One piece has to hold a motor beside a rod cylinder, with their shafts parallel and 66 mm apart, and carry the belt drive on its other face. From the cylinder's axis: the cylinder has a 29.9 mm pilot, 4 mm long, and four M6 screws on a 32.5 mm square. The motor has a 29.96 mm pilot, 2.5 mm long, and four M3 screws on a 46 mm circle that come from its side and reach 6.5 mm in. A belt roller on a 6 mm stud sits 33 mm up and 11.4 mm to one side, and needs 3 mm of sideways adjustment. A cover with a 45 x 118 mm opening, its middle 35 mm up, fits round the piece and is screwed to its edges by six M3. Belt pull peaks at 91 N. Build 500 a year.

The distance between the shafts is what matters, so both 30 mm pilot bores are milled in one set-up, in a flat plate of 6061. It is 7 mm thick. That takes the whole 6.5 mm of the motor's M3 screws, more than twice their diameter, and leaves 2 mm on either side of the M3 threads in the edges.

The outline is 44.7 x 117.7 mm, 0.15 mm clear of the cover all round. The M6 holes are plain 6.4 mm clearance, as the pilot does the locating. The roller's slot is 6.2 mm wide and lies in the solid land between the two bores, which is 36 mm high, so the nut that locks the roller has a full seat on both sides of the slot. Three edge holes on each long side are drilled in a jig, 5.3 mm of thread deep.

The model, in OpenSCAD:

```openscad
// Belt plate.

$fn = 96;

PITCH = 0.5;  // ISO 261 coarse
CLEARANCE = 6.4;
DRILL_POINT = 0.3;  // length of a 118 degree point, in diameters
LEAD_IN = 0.5;

cylinder_bolts = 32.5;  // ISO 15552
cylinder_pilot_d = 30;

motor_pilot_d = 30;  // 40 mm servo flange
motor_bolt_circle = 46;
motor_bolt = 3;

CENTRES = 66;
BOX_W = 50;
BOX_H = 123;
BOX_BELOW = 26.5;
BOX_WALL = 2.5;
BOX_INNER_R = 5.5;
BOX_PLAY = 0.3;
PLATE_T = 7;
BOX_Y = BOX_H / 2 - BOX_BELOW;
PLATE_W = BOX_W - 2 * BOX_WALL - BOX_PLAY;
PLATE_H = BOX_H - 2 * BOX_WALL - BOX_PLAY;
EDGE_SCREW = 3;
EDGE_SCREW_YS = [-6.5, 42, 76.5];
EDGE_THREAD_L = 5.3;
IDLER_AT = [-11.4, CENTRES / 2];
IDLER_TRAVEL = 3;
IDLER_SLOT_W = 6.2;

eps = 0.01;

// A blind thread down from z = 0; its core hole runs two pitches deeper.
module tapped(d, depth, pitch) {
    core_d = d - pitch;
    core_l = depth + 2 * pitch;
    rotate_extrude()
        polygon([
            [0, eps],
            [d / 2, eps],
            [d / 2, -depth],
            [core_d / 2, -depth],
            [core_d / 2, -core_l],
            [0, -core_l - DRILL_POINT * core_d]
        ]);
}

module through(d) {
    translate([0, 0, -eps])
        cylinder(d = d, h = PLATE_T + 2 * eps);
}

// A through hole with a lead-in at the bottom.
module pilot(d) {
    through(d);
    translate([0, 0, -eps])
        cylinder(r1 = d / 2 + LEAD_IN + eps, r2 = d / 2 - eps, h = LEAD_IN + 2 * eps);
}

module square_pattern(side) {
    for (x = [-1, 1], y = [-1, 1])
        translate([x * side / 2, y * side / 2, 0])
            children();
}

module circle_pattern(diameter, start = 45) {
    for (k = [0:3])
        rotate([0, 0, start + 90 * k])
            translate([diameter / 2, 0, 0])
                children();
}

// Places of the six screws round the belt plate, x from its middle.
module edge_screws(x) {
    for (side = [-1, 1], y = EDGE_SCREW_YS)
        translate([side * x, y, PLATE_T / 2])
            rotate([0, side * 90, 0])
                children();
}

module blank() {
    translate([0, BOX_Y, 0])
        hull()
            for (x = [-1, 1], y = [-1, 1])
                translate([x * (PLATE_W / 2 - BOX_INNER_R), y * (PLATE_H / 2 - BOX_INNER_R), 0]) {
                    cylinder(r1 = BOX_INNER_R - LEAD_IN, r2 = BOX_INNER_R, h = LEAD_IN);
                    translate([0, 0, LEAD_IN])
                        cylinder(r = BOX_INNER_R, h = PLATE_T - LEAD_IN);
                }
}

difference() {
    blank();

    pilot(cylinder_pilot_d);
    translate([0, CENTRES, 0])
        pilot(motor_pilot_d);

    square_pattern(cylinder_bolts)
        through(CLEARANCE);
    translate([0, CENTRES, 0])
        circle_pattern(motor_bolt_circle)
            through(motor_bolt);

    // the tensioner slides in this slot
    translate(IDLER_AT)
        hull()
            for (side = [-1, 1])
                translate([side * IDLER_TRAVEL / 2, 0, 0])
                    through(IDLER_SLOT_W);

    edge_screws(PLATE_W / 2)
        tapped(EDGE_SCREW, EDGE_THREAD_L, PITCH);
}
```
